- Outer part of a prosthetic finger, from the middle joint to the fingertip. It backs a soft pad on the palm side.
- Datum: the middle joint's pin; y to the back of the hand, z to the tip (mm).
- Joint: sits between fork cheeks 9.2 apart, on two bushes, 4 outside and 3.6 long, one on each side of the centre, running on a 2.5 pin.
- Bending link: 1.52 thick, in the middle plane, held by a 2 mm pin, 8 long, at y -4.2, z 2.6. It comes from the back of the knuckle and crosses on the palm side of the joint pin. The segment turns about 103°.
- Reach: fingertip 40 to 50 from the joint. The next finger is 18 away.
- 50 N on the very tip, which puts up to 980 N on the link's pin, in the fist.
- Rain, soap, kitchen dirt.
- 1,500 a year.

At 1,500 a year, a shape with a slim nail end, a hollow and a forked root is cheaper moulded than cut. I take PA6 with 30% glass for the link's pin: 980 N on 2 mm of diameter and 6.2 mm of length is 79 MPa.

The root is a tongue 8.6 mm wide with a 1.8 mm slot for the link. The bushes stand 0.2 mm proud on each side, so bronze and not nylon meets the cheeks. The tongue has 1.9 mm of wall round the bushes, and 1.5 mm round the link's pin.

From there the body tapers from 12.8 mm to 6 mm over 39 mm, and its end curves 5 mm toward the palm, as a relaxed finger does. The back has two facets and a ridge.

Underneath it is hollow, with 1.5 mm walls. From z 10 to 40 that keeps the wall even in the mould, and it gives the pad something to fill. The root is not even: between the slot and the hollow it is solid and nearly 6 mm thick, four times the wall, and can shrink into voids close to the joint, where the load is highest. The mould must be gated there, so that the root is packed until it sets. Draft runs both ways from a parting line along the sides.

CAD program (CadQuery, mm):

```python
"""Tip segment."""

import math
import cadquery as cq

LINK_END = (-4.2, 2.6)             # the link's pin: the middle joint turns 1.14 times as far as the knuckle
PIN_D = 2
BUSH_D = 4
LINK_SLOT = 1.8
TIP_ROWS = [(4.9, 5.9, 0, 5.2, 5), (5.5, 6.4, 0, 5.7, 5), (6.8, 6.4, 0, 5.7, 5), (7.4, 5.9, 0, 5.1, 5), (16, 5.5, 0, 4.7, 5.3), (25.5, 4.9, 0, 4.7, 5),
            (33, 4.6, -2.4, 4.1, 5.2), (40, 4.2, -4.2, 3.1, 5.6), (42.8, 3.8, -4.7, 1.9, 5.9), (44.2, 3, -5, 0.8, 5.8)]
TIP_WALL, TIP_RIM, TIP_DRAFT, PAD_FROM = 1.5, 1.6, 1.5, 9
TONGUE_HALF, TONGUE_R, LOBE_R, TIP_SLOT_Z = 4.3, 3.9, 2.5, 5.3


def polar(r, angle, about=(0, 0)):
    return about[0] + r * math.cos(math.radians(angle)), about[1] + r * math.sin(math.radians(angle))


def bearing(a, b):
    return math.degrees(math.atan2(b[1] - a[1], b[0] - a[0]))


def closed(plane, runs):
    """A closed wire from points and three-point arcs, joined by lines."""
    sketch = plane.moveTo(*runs[0][0])
    for run, after in zip(runs, runs[1:] + runs[:1]):
        if len(run) == 3:
            sketch = sketch.threePointArc(run[1], run[2])
        if math.dist(run[-1], after[0]) > 1e-6:
            sketch = sketch.lineTo(*after[0])
    return sketch.close()


def outline(plane, *corners):
    """A sketch through corners (x, y) or (x, y, radius)."""
    runs = []
    for before, corner, after in zip(corners[-1:] + corners[:-1], corners, corners[1:] + corners[:1]):
        at, r = corner[:2], corner[2] if len(corner) > 2 else 0
        a, b = bearing(at, before), bearing(at, after)
        half = ((b - a + 180) % 360 - 180) / 2
        leg, rise = r / abs(math.tan(math.radians(half))), r / abs(math.sin(math.radians(half))) - r
        runs.append([polar(leg, a, at), polar(rise, a + half, at), polar(leg, b, at)] if r else [at])
    return closed(plane, runs)


def belt(plane, *discs):
    """A sketch drawn tight round discs (x, y, radius), anticlockwise."""
    ways = [bearing(a, b) + math.degrees(math.asin((a[2] - b[2]) / math.dist(a[:2], b[:2]))) for a, b in zip(discs, discs[1:] + discs[:1])]
    runs = []
    for (x, y, r), come, go in zip(discs, ways[-1:] + ways[:-1], ways):
        sweep = (go - come) % 360
        runs.append([polar(r, come - 90 + sweep * k / 2, (x, y)) for k in range(3)] if r else [(x, y)])
    return closed(plane, runs)


def mirrored(*corners):
    """The corners of one side, and back down the other."""
    return [*corners, *((-c[0], *c[1:]) for c in reversed(corners))]


def cross_hole(at, d):
    """Right through, along x."""
    return cq.Workplane("YZ").center(*at).circle(d / 2).extrude(20, both=True)


def tip_section(row, wall=0, rim=TIP_RIM):
    """A ridge between two facets, with draft both ways from the parting; or the hollow under it, which widens toward the pad."""
    z, half, mid, back, _ = row
    half, back, lean = half - wall, back - wall, math.tan(math.radians(TIP_DRAFT))
    foot = half + (lean if wall else -lean) * rim
    corners = [(foot, mid - rim), *([] if wall else [(half, mid)]), (half - lean * 0.35 * back, mid + 0.35 * back, 0.4 * back), (0.33 * half, mid + back, 0.3 * back)]
    return outline(cq.Workplane("XY", origin=(0, 0, z)), *mirrored(*corners)).val()


def tip_skin(rows):
    return cq.Workplane(obj=cq.Solid.makeLoft([tip_section(row) for row in rows], True))


def tip_hollow(wall=TIP_WALL, rim=TIP_RIM + 1):
    rows = TIP_ROWS[4:8]
    first, end = (PAD_FROM + 1, *rows[0][1:]), rows[-1][0]
    ends = (
        cq.Workplane("YZ")
        .polyline([(-20, PAD_FROM + 1), (20, PAD_FROM + 2), (20, end - 1), (-20, end)])
        .close()
        .extrude(10, both=True)
    )
    core = cq.Solid.makeLoft([tip_section(row, wall, rim) for row in (first, *rows[1:])], True)
    return cq.Workplane(obj=core).intersect(ends)


def drafted(half, sign=1):
    """A band across x that narrows both ways from the parting (or widens)."""
    lean = sign * 10 * math.tan(math.radians(0.8))
    return (
        cq.Workplane("XY", origin=(0, 0, -10))
        .polyline(mirrored((half - lean, -10), (half, 0), (half - lean, 10)))
        .close()
        .extrude(30)
    )


def tip_root(end, r, half):
    side = belt(cq.Workplane("YZ"), (0, 0, r), (r, PAD_FROM - 2, 0), (-TIP_RIM + 0.4, PAD_FROM - 0.3, 0), (*end, LOBE_R))
    return side.extrude(10, both=True).intersect(drafted(half))


def link_slot():
    return (
        cq.Workplane("YZ")
        .polyline([(-9, -9), (9, -9), (9, 4.7), (0, 4.7), (-1, TIP_SLOT_Z), (-9, TIP_SLOT_Z + 0.3)])
        .close()
        .extrude(5, both=True)
        .intersect(drafted(LINK_SLOT / 2, -1))
    )


result = (
    tip_skin(TIP_ROWS)
    .union(tip_root(LINK_END, TONGUE_R, TONGUE_HALF))
    .cut(link_slot())
    .cut(tip_hollow())
    .cut(cross_hole((0, 0), BUSH_D))
    .cut(cross_hole(LINK_END, PIN_D))
)
```
